- Covers a vacuum pump and guides 165 m³/h of cooling air back from its front grille.
- Datum: shaft axis at the grille's front; x right, y back, z up, mm.
- Grille: 1.5 steel, 205 × 215, corners bevelled 25; joined for good.
- Inlet: 75 square, centred at y 158, top at z 131. Small valve: 12 across at (−72, 92.5), top z 120. Both stay when the cover comes off.
- Oil tank: left of x −80 at roof height, from y 89 back. The covers on its front, left of x −89, reach forward to y 56, and their sight glass to y 46.
- Threads facing up at z 106: M8 at (−17, 252) for a screw, and at (−17, 280) for a lifting eye, collar 20.
- Threads facing down at z −106: M5 at (66, 123) and (66, 163), on 8 mm hexagon pillars 30 long.
- Motor box from y 394, above z 117 from 385.
- No vent may pass a 12 mm finger; turning parts are guarded below. 1,500 a year.

Folded steel DC01, 1.5 thick, suits 1,500 a year without a special tool. Seven bends of one radius follow the grille's outline, and the grille is welded on before powder coating. The left wall is only 25 deep, because the tank stands behind it.

Getting it off over the inlet shapes the openings. With the roof screw out and the lower screws slack, the cover slides 11 forward to the wide ends of two keyholes. It rises 28, which lifts the roof's underside to 134, over the inlet's 131. Then it steps 11 to the right, off the pillars, and draws forward. The roof window is therefore 82 × 90 for a 75 mm inlet, and a notch in the roof's edge frees the small valve.

A 22 mm hole lets the eye's collar through to its post. Air leaves by 72 vents, 10.5 square, and by the open underside.

CAD program (CadQuery, mm):

```python
"""Shroud."""

from math import sqrt
import cadquery as cq

SHROUD_W, SHROUD_H, SHROUD_L, SHROUD_CORNER, SHEET, SHROUD_BEND = 205, 215, 390, 25, 1.5, 1.5
SKIRT_L, ROOF_EDGE, HEM_EDGE, HEM_X = 25, -75, 60, 66  # the left wall ends well before the tank's covers, and the underside is open
VENT, VENT_PITCH, VENT_GRID, VENT_Y = 10.5, 15, (9, 4), 352.5
ROOF_WINDOW, WINDOW_Y, LIFT_HOLE, NOTCH_W = (82, 90), 162, 22, 13  # the collar of a DIN 580 M8 eye passes the roof and seats on its post
UNHOOK = 11
KEYHOLE = (6, 12)
STAGE_Y = 158
STAGE_L = 90
END = STAGE_L / 2
HEM_TAP_ZS = (-5, 35)
COVER_T = 14
POST_X = -17
POST_YS = (252, 280)
BALLAST_X = -72
EYE_T = 10
COPPER_T = 1.5
EYE_OFF = COPPER_T + EYE_T / 2
PIPE_PLANE = END + COVER_T + EYE_OFF
SIDE, ROOF, SLANT = (SHROUD_W - SHEET) / 2, (SHROUD_H - SHEET) / 2, SHROUD_CORNER - SHEET * (1 - sqrt(0.5))


def shroud_line(off):
    """One face of the sheet in XZ, off the middle line, with sharp bends."""
    side, roof, slant = SIDE + off, ROOF + off, SLANT + off * (2 - sqrt(2))
    return [(SLANT - SIDE - off * sqrt(0.5), -ROOF - off * sqrt(0.5)),
            (-side, slant - roof), (-side, roof - slant), (slant - side, roof), (side - slant, roof),
            (side, roof - slant), (side, slant - roof), (side - slant, -roof), (HEM_EDGE, -roof)]


def folded():
    """Sheet bent along a middle line in XZ, from SHEET to SHROUD_L."""
    body = (
        cq.Workplane("XZ", origin=(0, SHEET, 0))
        .polyline(shroud_line(SHEET / 2) + shroud_line(-SHEET / 2)[::-1])
        .close()
        .extrude(SHEET - SHROUD_L)
    )
    for off, radius in ((-SHEET / 2, SHROUD_BEND), (SHEET / 2, SHROUD_BEND + SHEET)):

        def is_bend(edge):
            c = edge.Center()
            on_face = abs(abs(c.x) - SIDE - off) < 1e-3 or abs(abs(c.z) - ROOF - off) < 1e-3
            return on_face and abs(c.x - HEM_EDGE) > 1e-3

        body = body.edges("|Y").filter(is_bend).fillet(radius)
    return body


def rounded_opening(x, y, w, h, r):
    return cq.Workplane("XY", origin=(x, y, 0)).rect(w, h).extrude(SHROUD_H).edges("|Z").fillet(r)


def vents():
    return (
        cq.Workplane("XY", origin=(0, VENT_Y, 0))
        .rarray(VENT_PITCH, VENT_PITCH, *VENT_GRID)
        .rect(VENT, VENT)
        .extrude(SHROUD_H)
        .edges("|Z")
        .fillet(1.5)
    )


def cut_roof_openings(body):
    body = body.cut(rounded_opening(0, WINDOW_Y, *ROOF_WINDOW, 2))
    for y, d in zip(POST_YS, (9, LIFT_HOLE)):  # a screw, and the way to the thread for a lifting eye
        body = body.cut(cq.Workplane("XY", origin=(POST_X, y, 0)).circle(d / 2).extrude(SHROUD_H))
    return body.cut(
        rounded_opening(
            ROOF_EDGE,
            STAGE_Y - PIPE_PLANE + UNHOOK / 2,
            2 * (BALLAST_X - ROOF_EDGE) + NOTCH_W,
            NOTCH_W + UNHOOK,
            5,
        )
    )


def cut_keyholes(body):
    """Slots for the hem screws; each ends in a notch that passes screw and spacer."""
    slot, notch = KEYHOLE
    slots = (
        cq.Workplane("XY")
        .pushPoints([(HEM_X, STAGE_Y - z + UNHOOK / 2) for z in HEM_TAP_ZS])
        .slot2D(UNHOOK + slot, slot, 90)
        .extrude(-SHROUD_H)
    )
    notches = (
        cq.Workplane("XY")
        .pushPoints([(HEM_X - notch / 2, STAGE_Y - z + UNHOOK) for z in HEM_TAP_ZS])
        .slot2D(2 * notch, notch)
        .extrude(-SHROUD_H)
    )
    return body.cut(slots).cut(notches)


left_wall = cq.Workplane("XY", origin=(ROOF_EDGE - SHROUD_W, SKIRT_L, 0)).box(
    SHROUD_W, SHROUD_L, 2 * SHROUD_H, centered=(False, False, True)
)

shroud = folded().cut(left_wall)
shroud = cut_roof_openings(shroud).cut(vents())
shroud = shroud.cut(vents().rotate((0, 0, 0), (0, 1, 0), 90))
result = cut_keyholes(shroud)
```
